- Job: the fixed wall in a track frame that a recoil spring pushes against.
- Datum: the spring's axis, which runs along the machine.
- Frame plates: inner faces 54 mm to each side of the axis, 8 mm thick, weldable steel.
- Spring: 80 mm outside, 48 mm inside, bearing on the front face.
- An M20 rod on the axis slides through by up to 15 mm. Its nut, 30 mm across flats, bears on the rear face.
- A stop tube, 33.7 mm outside, meets the front face at the end of the recoil.
- Load: 11.7 kN at rest, 15.6 kN at full recoil.
- Room: a roller rises to 51 mm below the axis; a cover lies 95 mm above it.
- Mud and water. 300 a year.

The wall has to carry 15.6 kN across a 108 mm gap and let an M20 rod slide. A flat S355 plate, laser cut and welded to both frame plates along its ends, does this with no machining.

It is 108 wide, to fill the gap, and 90 high. That backs the whole 80 mm spring and leaves 6 mm above the highest roller. The hole is 22 mm, so the rod runs free and the nut still has a full seat.

Thickness follows from bending. Each half of the spring's ring pushes about 20 mm from the middle, so the moment is 7.8 kN × 34 mm = 265 N m. Through the hole 68 mm of width remains, and at 12 mm thick the section modulus is 1632 mm³. That gives about 160 MPa, less than half of yield, even with the welded ends taken as free to turn.

CAD program (build123d, mm):

```python
"""Bulkhead. The spring's axis lies at y = 0, z = 248, as z counts from the ground; the front face is at x = 0, and x runs to the rear."""

import math
from build123d import *

CLEAR = {3: 3.4, 6: 6.6, 8: 9, 10: 11, 12: 13.5, 16: 17.5, 20: 22}  # clearance holes
FRAME_GAP = 108
SPRING_Z = 248
BULKHEAD_H = 90
BULKHEAD_T = 12


def polar(centre, radius, angle):
    return (centre[0] + radius * math.cos(math.radians(angle)), centre[1] + radius * math.sin(math.radians(angle)))


def heading(a, b):
    return math.degrees(math.atan2(b[1] - a[1], b[0] - a[0]))


def swung(point, angle, to=(0, 0)):
    """A point turned about the origin and then carried to a place; a corner keeps its radius."""
    return (*polar(to, math.hypot(*point[:2]), heading((0, 0), point) + angle), *point[2:])


def toward(a, b, length):
    return polar(a, length, heading(a, b))


def contour(corners):
    """A closed outline of straight edges, with each corner rounded to its radius."""
    ends = []
    for before, corner, after in zip([corners[-1], *corners], corners, [*corners[1:], corners[0]]):
        radius, turn = corner[2] if len(corner) > 2 else 0, turn_at([before, corner, after], 1)
        setback = radius * math.tan(math.radians(abs(turn) / 2))
        ends.append((toward(corner, before, setback), toward(corner, after, setback), math.copysign(radius, -turn)))
    with BuildSketch() as face:
        with BuildLine():
            for (start, end, radius), (following, *_) in zip(ends, ends[1:] + ends[:1]):
                if radius:
                    RadiusArc(start, end, radius)
                Line(end, following)
        make_face()
    return face.sketch


def blank(outline, holes=(), windows=(), plane=Plane.XZ):
    """The sketch of a plate: its outline, less round holes (centre, diameter) and windows."""
    with BuildSketch(plane) as sketch:
        add(contour(outline))
        for window in windows:
            add(contour(window), mode=Mode.SUBTRACT)
        for centre, d in holes:
            with Locations(centre):
                Circle(d / 2, mode=Mode.SUBTRACT)
    return sketch.sketch


def oblong(centre, length, width, radius=0, angle=0):
    return [swung((a * length / 2, b * width / 2, radius), angle, centre) for a, b in ((-1, -1), (1, -1), (1, 1), (-1, 1))]


def turn_at(path, k):
    return (heading(path[k], path[k + 1]) - heading(path[k - 1], path[k]) + 180) % 360 - 180 if 0 < k < len(path) - 1 else 0


with BuildPart() as plate:
    extrude(blank(oblong((0, SPRING_Z), FRAME_GAP, BULKHEAD_H), [((0, SPRING_Z), CLEAR[20])], plane=Plane.YZ), amount=BULKHEAD_T)

result = plate.part
```
